Under a trolley's painted side beam, a steel arm 15 mm wide slides up to 23 mm back and forth to follow the rail, with a cross-piece 52 mm wide let into its top, and something must keep it off the beam. The arm runs in a plastic block 124.5 × 60 mm, screwed up against the beam, which covers all but the block's first 15 mm; from the block's inner end and centreline its M5 screws are at 25 and 117 mm, ±23, and two 5 mm pins at 112 mm, ±14. In a knock the arm can press upward with about 300 N. Grit and water get in, no one greases it, and 80 are needed a year.

Steel rubbing on paint would soon reach bare metal, so the arm gets a sliding face of its own. Acetal runs dry against ground steel and takes up hardly any water, so its thickness stays true in the wet.

The liner is a flat plate, 124.5 × 60 mm with 3 mm corners, the block's own outline. It therefore closes the arm's channel from above along its whole length, and also backs the cross-piece's tips wherever the arm stands.

A thickness of 2 mm is enough, since the beam backs nearly all of it and it only sees pressure: 300 N is little on a 15 mm wide arm. It is laser-cut from sheet in one step, with no second operation.

Four 5.5 mm holes pass the block's screws, which clamp the liner, so it needs no fixing of its own. The pins pass through 5.5 mm holes with clearance; they locate the block in the beam and must not be held by the thin plate.

The part in CadQuery (millimetres):

```python
"""Guide liner. Keeps the sliding arm off the beam's paint.
x runs outward from the middle of the track, with the block's inner end at 552; y = 0 is the block's centreline; z runs up from the floor, with the beam's underside at 106."""

import cadquery as cq

GAUGE = 1435
BEAM_Z = (106, 186)
GUIDE_D = 36
GUIDE_IN = 13
GUIDE_X = (GAUGE - GUIDE_D) / 2
LEG_X = (GUIDE_X - 10, GUIDE_X + 6)
BLOCK_X = (552, LEG_X[0] - GUIDE_IN)
BLOCK_W = 60
LINER_T = 2
BLOCK_SCREWS, BLOCK_PINS = [(x, y) for x in (577, 669) for y in (-23, 23)], [(664, y) for y in (-14, 14)]
BLOCK_PIN = (5, 16)
CLEAR = {3: 3.4, 4: 4.5, 5: 5.5, 6: 6.6, 8: 9, 10: 11}

BLOCK_TOP = BEAM_Z[0] - LINER_T

result = (
    cq.Workplane("XY", origin=(0, 0, BLOCK_TOP))
    .center(sum(BLOCK_X) / 2, 0)
    .rect(BLOCK_X[1] - BLOCK_X[0], BLOCK_W)
    .extrude(LINER_T)
    .edges("|Z")
    .fillet(3)
    .faces(">Z")
    .workplane(origin=(0, 0, BEAM_Z[0]))
    .pushPoints(BLOCK_SCREWS)
    .hole(CLEAR[5])
    .faces(">Z")
    .workplane(origin=(0, 0, BEAM_Z[0]))
    .pushPoints(BLOCK_PINS)
    .hole(BLOCK_PIN[0] + 0.5)
)
```
